- Moving plate of a linear motor axis; it carries a tool. Three axes in each machine use it.
- Datum: centre of its underside, travel along x. Four guide blocks at (±75, ±85), each with M4 threads at ±13 both ways, 7 deep.
- Motor coil: M4 threads at x = -60, 0, 60 on y = 16. Read head: at x = ±10 on y = 45. Their leads leave toward +x and must come up through the plate.
- End stops on the centre line: faces 262 mm from mid travel on two axes, 312 on the third. Travel ±152 and ±202.
- Tools: M6 screws at (±55, ±58). One tool also needs two 4 mm dowels at (0, ±58), and a cable bracket on M4 screws at (88, -24) and (88, -44).
- Load: 12 kg overhanging, 30 N m; motor peak 200 N.
- 36 a year.

The stop faces fix the length: 262 - 152 and 312 - 202 both leave 110 mm, so the plate is 220 mm long. I make it square. One drawing then serves all three axes, and the few holes that an axis does not use cost less than a second part.

It is milled on both faces from 6061 aluminium, 20 mm thick, and anodised. Twenty-one M4 screws hold the blocks, coil and read head. Their counterbores are 5 mm deep, so an M4 x 20 screw reaches 5 mm into threads that are 7 deep, and the heads stay below the tool's face.

The tool's M6 threads go right through. Their rows stand 110 mm apart, so 30 N m puts about 140 N on each screw. The dowel holes are 3.98 mm for a press fit. A slot of 14 x 45 mm beyond the coil's end lets both leads up.

CAD program (CadQuery, mm):

```python
"""Carriage. z = 0 is the top face, which takes the tool; the brief's datum, the underside, lies at z = -20."""

import itertools
import cadquery as cq

CLEAR = {2: 2.4, 2.5: 2.9, 3: 3.4, 4: 4.5, 5: 5.5, 6: 6.6, 8: 9, 16: 20}
COUNTERBORE, SINK = {3: 6.5, 4: 8, 5: 10, 6: 11, 8: 15}, {4: 5, 5: 5.5, 6: 7, 8: 10}


def pm(half, middle=0):
    return (middle - half, middle + half)


def grid(xs, ys):
    """Every combination of the given x and y."""
    return list(itertools.product(xs, ys))


def row(count, pitch, middle=0):
    return [middle + (k - (count - 1) / 2) * pitch for k in range(count)]


BEAM_H = 300
PLATE_T, CARRIAGE = 20, 220
BLOCK_X, BLOCK_SCREWS = pm(75), grid(pm(13), pm(13))
COIL_Y = 16
SCALE_Y = 45
COIL_SCREWS, READER_SCREWS = grid(row(3, 60), [COIL_Y]), grid(pm(10), [SCALE_Y])
TOOL_SCREWS = grid(pm(55), pm(58))
TOOL_DOWELS = grid([0], pm(58))
DOWEL_TIGHT = 3.98
DOWEL_DEPTH = 7
UPPER_AXIS = {"gauge": 170}
HANGER_SCREWS = grid([0], (24, 44))
LEAD_SLOT_X = 93
TRANSFER_LOOP = (50, 88, BEAM_H / 2 + 4)


def block_screws(axis, along=BLOCK_X):
    return [(x + dx, y + dy) for x, y in grid(along, pm(axis["gauge"] / 2)) for dx, dy in BLOCK_SCREWS]


def carriage_screws(axis):
    return block_screws(axis) + COIL_SCREWS + READER_SCREWS


def dowel_hole(d, point):
    """A hole that ends in a drill's point."""
    return (
        cq.Workplane("XZ")
        .polyline([(0, 0), (d / 2, 0), (d / 2, -DOWEL_DEPTH), (0, -DOWEL_DEPTH - 0.3 * d)])
        .close()
        .revolve(360, (0, 0), (0, 1))
        .translate((point[0], point[1], 0))
    )


part = (
    cq.Workplane("XY")
    .rect(CARRIAGE, CARRIAGE)
    .extrude(-PLATE_T)
    .edges("|Z")
    .fillet(6)
)
part = part.pushPoints(carriage_screws(UPPER_AXIS)).cboreHole(CLEAR[4], COUNTERBORE[4], SINK[4])
part = part.pushPoints(TOOL_SCREWS).hole(6)
for point in TOOL_DOWELS:
    part = part.cut(dowel_hole(DOWEL_TIGHT, point))
part = part.pushPoints([(TRANSFER_LOOP[1], -y) for _, y in HANGER_SCREWS]).hole(4, 12)

lead_slot = (
    cq.Workplane("XY")
    .center(LEAD_SLOT_X, (COIL_Y + SCALE_Y) / 2)
    .rect(2 * 7, SCALE_Y - COIL_Y + 2 * 8)
    .extrude(-PLATE_T)
    .edges("|Z")
    .fillet(6.5)
)

result = part.cut(lead_slot)
```
